- A housing on the front of a robot's tower for a depth camera that watches the floor about 0.6 m ahead. Three a year.
- Datum: the tower's front face, x = 0, on the centreline; z = 0 is 785 mm above the floor.
- Camera: 29 × 121 mm and 17 mm deep, 90 g, aimed 38° forward of straight down. Two ears with M3 holes 134 mm apart lie 7 mm behind its glass, which must be flush with the outside.
- Tower: an opening 126 mm wide from z = 8 to 52 for camera and cable; M3 screws from behind at y = ±68, z = 61.
- A flat white cover on a 3 mm pad is bonded to the upper side.
- Room: microphones begin above z = 100; the robot's base reaches to x = 107.
- In view of the public; painted.

The aim sets the shape. The underside tilts 38°, so the camera's glass lies flush in a 30 × 122 mm window with 0.5 mm round it. The upper side falls at a right angle to it and gives the cover a flat seat. The pod is 90 mm high, stands 33 mm out and narrows from 152 to 132 mm at the nose.

The floor is 7 mm thick, because the camera's ears lie that far behind the glass. That also takes the 5.5 mm deep holes for M3 inserts and leaves 1.5 mm of skin outside. The other walls are 2.5 mm, and the two sides thicken to 4.5 mm as they slant in to the nose: ample for 90 g.

The back is open: the camera goes in from there, and the tower closes it. Two small blocks inside carry the inserts for the tower's screws, so none shows.

Sintered PA12 needs no mould for these slopes and hollows; it is sanded and painted to match the tower.

CAD program (CadQuery, mm):

```python
"""Pod."""

import math
import cadquery as cq

SIDES = (-1, 1)
INSERT_HOLE, INSERT_DEPTH = 4, 5.5
POD_Z, POD_W, POD_NOSE_W, POD_OUT, POD_SHOULDER, POD_H, POD_TILT, POD_WALL, POD_FLOOR = 785, 152, 132, 33, 20, 90, 38, 2.5, 7
POD_WINDOW, POD_WINDOW_AT, POD_EAR, POD_SCREW = (30, 122), 23, 67, (68, 846)

TILT_COS, TILT_SIN = math.cos(math.radians(POD_TILT)), math.sin(math.radians(POD_TILT))
POD_UNDERSIDE = cq.Plane(
    origin=(POD_WINDOW_AT * TILT_COS, 0, POD_WINDOW_AT * TILT_SIN),
    xDir=(TILT_COS, 0, TILT_SIN),
    normal=(-TILT_SIN, 0, TILT_COS),
)


def pod_plan(inset):
    side, nose = POD_W / 2 - inset, POD_NOSE_W / 2 - inset
    return cq.Workplane("XY").polyline([
        (-1, -side),
        (POD_SHOULDER - inset / 3, -side),
        (POD_OUT - inset, -nose + inset / 2),
        (POD_OUT - inset, nose - inset / 2),
        (POD_SHOULDER - inset / 3, side),
        (-1, side),
    ]).close()


def pod_body(floor, wall):
    """The pod's outside, or the room within its floor and walls."""
    low, high, back = floor / TILT_COS, POD_H - wall / TILT_SIN, -bool(wall)
    rise, fall = TILT_SIN / TILT_COS, TILT_COS / TILT_SIN
    return (
        cq.Workplane("XZ")
        .polyline([
            (back, low + back * rise),
            (POD_OUT + 1, low + (POD_OUT + 1) * rise),
            (POD_OUT + 1, high - (POD_OUT + 1) * fall),
            (back, high - back * fall),
        ])
        .close()
        .extrude(POD_W, both=True)
        .intersect(pod_plan(wall).extrude(POD_H + 5))
    )


y, z = POD_SCREW[0], POD_SCREW[1] - POD_Z
part = pod_body(0, 0).cut(pod_body(POD_FLOOR, POD_WALL))
for j in SIDES:
    part = part.union(cq.Workplane("XY").box(9, 12, 10).translate((4.5, j * (y + 1), z)))

screw_holes = (
    cq.Workplane("YZ")
    .pushPoints([(-y, z), (y, z)])
    .circle(INSERT_HOLE / 2)
    .extrude(INSERT_DEPTH)
)
window = (
    cq.Workplane(POD_UNDERSIDE)
    .workplane(offset=-1)
    .rect(*POD_WINDOW)
    .extrude(POD_FLOOR + 4)
)
ear_holes = (
    cq.Workplane(POD_UNDERSIDE)
    .workplane(offset=POD_FLOOR - INSERT_DEPTH)
    .pushPoints([(0, -POD_EAR), (0, POD_EAR)])
    .circle(INSERT_HOLE / 2)
    .extrude(INSERT_DEPTH)
)

result = part.cut(screw_holes).cut(window).cut(ear_holes)
```
